Seal the joint between a gripper's cylinder and its lid, at 8 bar and up to 60 °C, with greased air. One per gripper, 2,000 a year.

The seal lies in a pocket 0.4 ±0.02 mm deep in the body, and the lid closes metal to metal on the deck around it. Measured from the bore's axis, the pocket is 26.2 mm across, with a round bay of 5.6 mm at each of two air passages, x ±12 and y 6.9 mm. The passages are 2 mm wide. The bore's mouth is 22.6 mm. Four M3 screws pass the pocket's edge at x ±8.3, y ±11.1 mm.

Bore and passages must be sealed from outside, and the left passage from the bore.

One flat piece can seal the bore and both passages, so there is a single seal to lay in. NBR stands the grease and the temperature.

At 0.5 mm thick it is squeezed by 20 % in the 0.4 mm pocket. That only works with precision sheet of ±0.03 mm: with the pocket's own tolerance the squeeze then stays between 11 and 28 %.

The outline is 0.2 mm smaller than the pocket all round, which gives the squeezed rubber somewhere to go. The disc is 25.8 mm across with 5.2 mm eyes, and holes of 2.2 mm leave the passages open.

The band round the bore is 1.6 mm wide. Notches of 3.1 mm for the screws narrow it to 1.0 mm. That is too fine for a steel-rule die, so a laser cuts it.

The part in build123d (millimetres):

```python
"""Cover gasket."""

from build123d import *

SEAL_LEAD = 0.3
BORE_D = 22
RISER_X, RISER_Y = 12, 6.9  # the two air passages
COVER_SCREW_X, COVER_SCREW_Y = 8.3, 11.1
GASKET_THICK = 0.5
GASKET_D, GASKET_EYE_D, GASKET_HOLE_D, GASKET_NOTCH_D = 25.8, 5.2, 2.2, 3.1
MOUTH_D = BORE_D + 2 * SEAL_LEAD


def pair(x, y):
    return [(-x, y), (x, y)]


def corners(x, y):
    return [(-x, -y), (x, -y), (x, y), (-x, y)]


def gasket_outline(gap):
    """A disc with an eye over each riser, so much larger all round."""
    with BuildSketch(mode=Mode.PRIVATE) as outline:
        Circle(GASKET_D / 2 + gap)
        with Locations(*pair(RISER_X, RISER_Y)):
            Circle(GASKET_EYE_D / 2 + gap)
    return outline.sketch


outline = gasket_outline(0)
with BuildPart() as gasket:
    with BuildSketch():
        add(outline)
        Circle(MOUTH_D / 2, mode=Mode.SUBTRACT)
        with Locations(*pair(RISER_X, RISER_Y)):
            Circle(GASKET_HOLE_D / 2, mode=Mode.SUBTRACT)
        with Locations(*corners(COVER_SCREW_X, COVER_SCREW_Y)):
            Circle(GASKET_NOTCH_D / 2, mode=Mode.SUBTRACT)
    extrude(amount=GASKET_THICK)

result = gasket.part
```
